Each toy has two of these terminals, 200,000 a year in all, and each joins two bared leads, of 0.16 mm strands, that a child wedges in with a plastic peg. The terminal is pressed into a plastic post 7.4 mm high, about 6.9 mm across at its top, which is the datum. The post's six-sided hole is 3.91 mm across flats over its lowest 2.8 mm and widens upward by 2° a side to the top. The peg fits a 3.2 mm bore; its barbs spring out 7.9 mm below its head, and the strands need 0.3 mm under that head. Two flats along the peg leave the strands 0.3 mm beside the bore, and rise to within 0.1 mm of it near the head, where they press the strands on the metal. Up to 2.1 A passes when the motor stalls. Indoor air and repeated rebuilding mustn't spoil the contact.

A short thin tube with a rim suits heading from brass wire: 200,000 a year pay for the tools, and hardly any metal is cut away. C260 brass forms cold and conducts well. Nickel plating keeps the bore from tarnishing.

The body is 4 mm across, 0.09 mm more than the hole's flats, so it bites on six lines in the lower part of the post and drops freely only through the top 3.3 mm, where the hole is wider than the body. The bore is 3.2 mm, with a lead-in at the rim so that the strands aren't cut, and leaves a 0.4 mm wall.

The length follows from the peg's 7.9 mm: less 0.3 mm for the strands and 0.5 mm for the rim leaves 7.1 mm below the rim. The barbs then click under the eyelet's end, which stays 0.3 mm inside the post. The rim, 5.6 mm across, covers the hole's corners and stops the eyelet on the post.

The part in FreeCAD (millimetres):

```python
"""Eyelet. Origin under its rim."""

import FreeCAD as App
import Part
from FreeCAD import Vector

LEAD_IN = 0.3
PEG_D = 3.2
PEG_L = 7.9
WIRE_ROOM = 0.3  # for a bared lead: under a short peg's head, and between each of its two flats and an eyelet
EYELET_BORE, EYELET_D, EYELET_RIM_D, EYELET_RIM_T = PEG_D, 4, 5.6, 0.5
EYELET_L = PEG_L - WIRE_ROOM - EYELET_RIM_T  # the peg clicks under its end


def seat(d, mouth, end):
    """A straight hole with a lead-in at its mouth."""
    start = Vector(0, 0, mouth)
    inward = Vector(0, 0, end - mouth)
    hole = Part.makeCylinder(d / 2, abs(end - mouth), start, inward)
    lead_in = Part.makeCone(d / 2 + LEAD_IN, d / 2, LEAD_IN, start, inward)
    return hole.fuse(lead_in)


eyelet = Part.makeCylinder(EYELET_D / 2, EYELET_L, Vector(0, 0, -EYELET_L))
eyelet = eyelet.makeChamfer(0.15, [e for e in eyelet.Edges if e.CenterOfMass.z < -EYELET_L + 0.01])
eyelet = eyelet.fuse(Part.makeCylinder(EYELET_RIM_D / 2, EYELET_RIM_T)).removeSplitter()
eyelet = eyelet.cut(seat(EYELET_BORE, EYELET_RIM_T, -EYELET_L)).removeSplitter()

result = eyelet
Part.show(result)
```
